A robot's padded bumpers come off by hand between matches. Each is held to the frame at several places, and this part makes one of those joints.

- Datum: the line where the frame rail's top face, extended outward, meets the bumper's flat back.
- Rail: 25.4 mm wide, its outer face 7.4 mm inside the datum. It offers two 5.1 mm holes for rivets, 20.1 mm in from the datum and 25.4 mm apart along the rail.
- Bumper: an M6 nut in its board, 22.3 mm above the datum and midway between the rivets. A thumb screw enters from the robot's side.
- Covers lie 47 mm above the rail.
- Load: 170 N outward at the screw. Inward hits go straight into the rail.
- Eight a year.

One face lies on the rail and the other stands against the bumper's back, so stock angle already has the shape. I saw 46.1 mm lengths of 38.1 x 38.1 x 3.175 mm 6061 and drill three holes. Bending sheet would need a press for the same result.

The flat leg carries the two 5.1 mm rivet holes, with nearly 8 mm of metal beyond each. It bridges the 7.4 mm between bumper and rail. The upright leg has one 6.6 mm hole for the M6 thumb screw, so a bumper that sits slightly off still goes on by hand.

The outward pull bends the upright leg at its root: 170 N x 19.1 mm over a section modulus of 77 mm³ gives 42 MPa. That is low for this alloy, and leaves room for rougher hits.

CAD program (OpenSCAD, mm):

```openscad
// Bumper bracket. The datum line is the z axis, with z = 0 midway between the rivets; x points inward over the rail, y up.

$fn = 96;
eps = 0.01;

INCH = 25.4;
GRID = 12.7;  // hole pattern of the tubes
GRID_HOLE = 5.1;  // takes a 5 rivet or an M5 screw
CLEAR_6 = 6.6;  // clearance hole
HALF = 355.6;  // 28 inch square
RAIL_LINE = HALF - INCH / 2;
RAIL_TOP = 104.7;
BUMPER_IN = 363;  // inner face of the cloth; clears the rivet heads on the rails
ANGLE_LEG = 38.1;  // aluminium angle
ANGLE_T = 3.175;
MOUNT_Z = 127;
leg = ANGLE_LEG;
wall = ANGLE_T;
length = ANGLE_LEG + 8;
// each hole: diameter, distance along the leg, z
holes_x = [for (z = [-GRID, GRID]) [GRID_HOLE, BUMPER_IN - RAIL_LINE, z]];
holes_y = [[CLEAR_6, MOUNT_Z - RAIL_TOP, 0]];

module angle() {
    linear_extrude(height = length, center = true)
        polygon([[0, 0], [leg, 0], [leg, wall], [wall, wall], [wall, leg], [0, leg]]);
}

module hole(diameter) {
    translate([0, 0, -eps])
        cylinder(d = diameter, h = wall + 2 * eps);
}

difference() {
    angle();
    for (h = holes_x)
        translate([h[1], 0, h[2]])
            rotate([-90, 0, 0])
                hole(h[0]);
    for (h = holes_y)
        translate([0, h[1], h[2]])
            rotate([0, 90, 0])
                hole(h[0]);
}
```
